- Fixed pivot for one end of the coupling rod that bends a robotic fingertip.
- Datum: the flat face of the plastic tongue that holds it.
- Tongue: printed plastic, with a reamed 1.98 mm hole, 6.1 mm deep in the shallowest case.
- Rod: nickel silver, 1 mm thick, with a 2.5 mm eye. It runs from 0.3 to 1.3 mm off the tongue and must turn freely without coming off.
- Next segment: its cheek passes 2.8 mm from the tongue and covers the pin at all times.
- Load: up to 25 N from the rod, either way, as the finger bends through 105°.
- It goes in from the rod's side, with the rod already on it.
- 100 a year.

The plastic hole is the weak place, not the pin. With 25 N acting 0.8 mm off the face, edge pressure is 25 / (2 × 6.1) × (4 + 6 × 0.8 / 6.1) = 10 MPa, which printed plastic can take. The shank therefore uses the full 6.1 mm.

The pin is turned in one piece from 303 stainless steel:

- The shank is 2 mm across and knurled, to grip the plastic, with a 0.3 mm lead-in.
- A collar, 2.45 mm across and 1.4 mm long, stops on the tongue and sets the depth. The rod turns on it with 0.4 mm of side play, so pressing the pin home cannot clamp the rod.
- The head is 3.8 mm across and 1 mm thick, and keeps the rod on.
- The head ends 2.4 mm from the tongue, 0.4 mm from the passing cheek. If the pin creeps, the cheek stops it.

The model, in CadQuery:

```python
"""Anchor pin. The link (the coupling rod) turns on its collar, between the head and the tongue; the shank is knurled.

z = 0 is the head's underside. The tongue's face, the brief's datum, lies at z = 1.4, and the shank runs into the tongue along +Z.
LINK_X and ANCHOR_HEAD_X count from the middle of the tongue, TONGUE_HALF behind that face.
"""

import cadquery as cq

LEAD = 0.3  # lead-in of bores and shaft ends
PIN_D = 2
TONGUE_HALF = 1.8
LINK_T = 1
LINK_X = 2.1
ANCHOR_PIN_L = 7.5
ANCHOR_HEAD = (3.8, 1)
ANCHOR_HEAD_X = LINK_X + LINK_T + 0.1
ANCHOR_COLLAR_D = 2.45

head, high = ANCHOR_HEAD
collar = ANCHOR_HEAD_X - TONGUE_HALF
result = (
    cq.Workplane("XY")
    .circle(head / 2)
    .extrude(-high)
    .faces(">Z")
    .workplane()
    .circle(ANCHOR_COLLAR_D / 2)
    .extrude(collar)
    .faces(">Z")
    .workplane()
    .circle(PIN_D / 2)
    .extrude(ANCHOR_PIN_L - collar)
    .faces(">Z")
    .edges()
    .chamfer(LEAD)
)
```
